The electrical cabinet behind a machine tool needs a pair of doors that keep out oily air and open only with a key.

- Cabinet front: 1,680 mm wide, 1,320 mm high. A rim 40 mm wide runs all round, and a post 100 mm wide stands in the middle. Two openings of 750 × 1,240 mm remain.
- Hinges: two for each door, at the cabinet's outer sides. Their axis lies 12 mm in from the side and 18 mm in front of the cabinet's face.
- Latch: one for each door, at mid height, with a 22 mm barrel and a nut 27 mm across flats. Its cam reaches 40 mm from the barrel's centre and must catch behind the post's edge. To let the cam in, each edge of the post has a notch there, 5 mm deep and 120 mm high.
- Seal: a foam strip 10 mm wide, squeezed to 16 mm.
- Each door carries an earth connection inside.
- Open to at least 100 degrees.
- 40 doors a year, for a general machine shop.

Each door is a shallow tray, 798 × 1,280 mm. It laps 20 mm over the rim and 28 mm over the post, which gives the 10 mm seal a full seat all round.

The four edges are folded back 17 mm. They stiffen the large flat face and shield the foam. They end 1 mm short of the cabinet, so the door closes on its seal and not on steel.

The 22.5 mm latch hole is 50 mm from the free edge. There the barrel stands 16 mm clear of the notched post, and the 40 mm cam still reaches 13 mm behind it. The nut also stays off the seal.

With the hole at mid height the door is the same either way up. Turned over, the left door is the right one, so one blank serves both sides.

I use 2 mm DC01, laser-cut, folded and powder-coated. Hinge eyes and earth tab weld straight onto it, and folding needs no special die at 40 a year.

CAD program (build123d, mm):

```python
"""Cabinet door.

The origin is on the hinge axis at mid height; the door reaches toward -x, and its edges are folded toward +y, where the cabinet is.
"""

import math
from itertools import pairwise
from build123d import *

X, Y, Z = Vector(1, 0, 0), Vector(0, 1, 0), Vector(0, 0, 1)
ADD, CUT = Mode.ADD, Mode.SUBTRACT
SIDES = (-1, 1)


def about(middle, size):
    return middle - size / 2, middle + size / 2


def inset(span, margin):
    return span[0] + margin, span[1] - margin


def mid(span):
    return (span[0] + span[1]) / 2


def extent(span):
    return span[1] - span[0]


def frame(origin, x_dir, z_dir):
    return Plane(origin, x_dir, z_dir).location


BASE_Y = (-870, 950)
LEFT = BASE_Y[0]
LID_T = 2
SERVICE_DOOR = ((-1490, -905), (1560, 3030))
FLAP_T = 18
HINGE_OUT = 8
LATCH_IN = 50
PANEL_HOLE = 22.5
CABINET_X = (-2100 + FLAP_T, -1750)
CABINET_Y = (-840, 840)
CABINET_Z = (1115, 2435)
CABINET_DOOR = (extent(CABINET_Y) / 2 - 42, extent(CABINET_Z) - 40)
FLAPS = [  # place, width and height of the service door and of the cabinet's two doors
    (Pos(SERVICE_DOOR[0][1] + HINGE_OUT, LEFT - FLAP_T, mid(SERVICE_DOOR[1])), *map(extent, SERVICE_DOOR)),
    *((frame((CABINET_X[0] - FLAP_T, y, mid(CABINET_Z)), Y * side, -Z * side), *CABINET_DOOR) for y, side in zip(inset(CABINET_Y, 20 - HINGE_OUT), SIDES))]


def sketch_plane(axis, span):
    """Sketches across x are drawn in (y, z), across y in (x, z), across z in (x, y)."""
    return {"x": Plane.YZ.offset(min(span)), "y": Plane.XZ.offset(-max(span)), "z": Plane.XY.offset(min(span))}[axis]


def prism(axis, outline, span, mode=ADD, r=0):
    plane = sketch_plane(axis, span)
    with BuildSketch(plane) as section:
        Polygon(*outline, align=None)
        if r:
            fillet(section.vertices(), r)
    extrude(section.sketch, abs(extent(span)), plane.z_dir, mode=mode)


def rounds(axis, centres, d, span, mode=ADD):
    with BuildSketch(sketch_plane(axis, span)) as section:
        with Locations(*centres):
            Circle(d / 2)
    extrude(section.sketch, abs(extent(span)), mode=mode)


def setback(angle, t, r):
    return (r + t if angle > 0 else r) * math.tan(math.radians(abs(angle)) / 2)


def strip(plane, legs, t, width, r=None):
    """Sheet that leaves the plane's origin along x, its metal toward y: legs of (angle turned, length), each a bend and a flat."""
    at, way, r = Vector(), X, r or t
    with BuildSketch(plane) as section:
        with BuildLine():
            Line(at, at + Y * t)
            for (angle, length), (coming, _) in pairwise([*legs, (0, 0)]):
                side = Z.cross(way)
                if angle:
                    centre = at + side * (r + t if angle > 0 else -r)
                    for start in (at, at + side * t):
                        ThreePointArc(*(centre + (start - centre).rotate(Axis.Z, angle * k / 2) for k in range(3)))
                    at, way = centre + (at - centre).rotate(Axis.Z, angle), way.rotate(Axis.Z, angle)
                flat = way * (length - setback(angle, t, r) - setback(coming, t, r))
                for start in (at, at + Z.cross(way) * t):
                    Line(start, start + flat)
                at += flat
            Line(at, at + Z.cross(way) * t)
        make_face()
    extrude(section.sketch, width.length, width.normalized())


def point(axis, level, u, v):
    return Vector({"x": (level, u, v), "y": (u, level, v), "z": (u, v, level)}[axis])


def panel(axis, level, inward, outline, t, folds, trims={}):
    """Sheet with its outer face at level. folds gives an edge's number a depth folded square and inward, or legs; trims shorten a flange at its two ends."""
    legs = {k: fold if isinstance(fold, list) else [(90, fold)] for k, fold in folds.items()}
    corners = [Vector(p) for p in outline]
    ways = [(b - a).normalized() for a, b in pairwise(corners + corners[:1])]
    backs = [setback(legs[k][0][0], t, t) if k in legs else 0 for k in range(len(corners))]
    corners = [p + (ways[k] * backs[k - 1] - ways[k - 1] * backs[k]) / ways[k - 1].cross(ways[k]).Z for k, p in enumerate(corners)]
    prism(axis, corners, (level, level + inward * t))
    for k in legs:
        first, last = trims.get(k, (0, 0))
        a, b = (point(axis, level, p.X, p.Y) for p in (corners[k] + ways[k] * first, corners[(k + 1) % len(corners)] - ways[k] * last))
        out = point(axis, 0, ways[k].Y, -ways[k].X)
        strip(Plane(a, out, out.cross(point(axis, inward, 0, 0))), legs[k], t, b - a)


def rectangle(us, vs):
    """Anticlockwise; its edges are 0 below, 1 at the high u, 2 above, 3 at the low u."""
    return [(us[0], vs[0]), (us[1], vs[0]), (us[1], vs[1]), (us[0], vs[1])]


def tray(axis, level, inward, us, vs, t, fold):
    panel(axis, level, inward, rectangle(us, vs), t, dict.fromkeys(range(4), fold))


def make_flap(width, height):
    with BuildPart() as door:
        tray("y", 0, 1, (-HINGE_OUT - width, -HINGE_OUT), about(0, height), LID_T, FLAP_T - 1)
        rounds("y", [(LATCH_IN - HINGE_OUT - width, 0)], PANEL_HOLE, (0, LID_T), CUT)
    return door.part


result = make_flap(*FLAPS[1][1:])
```
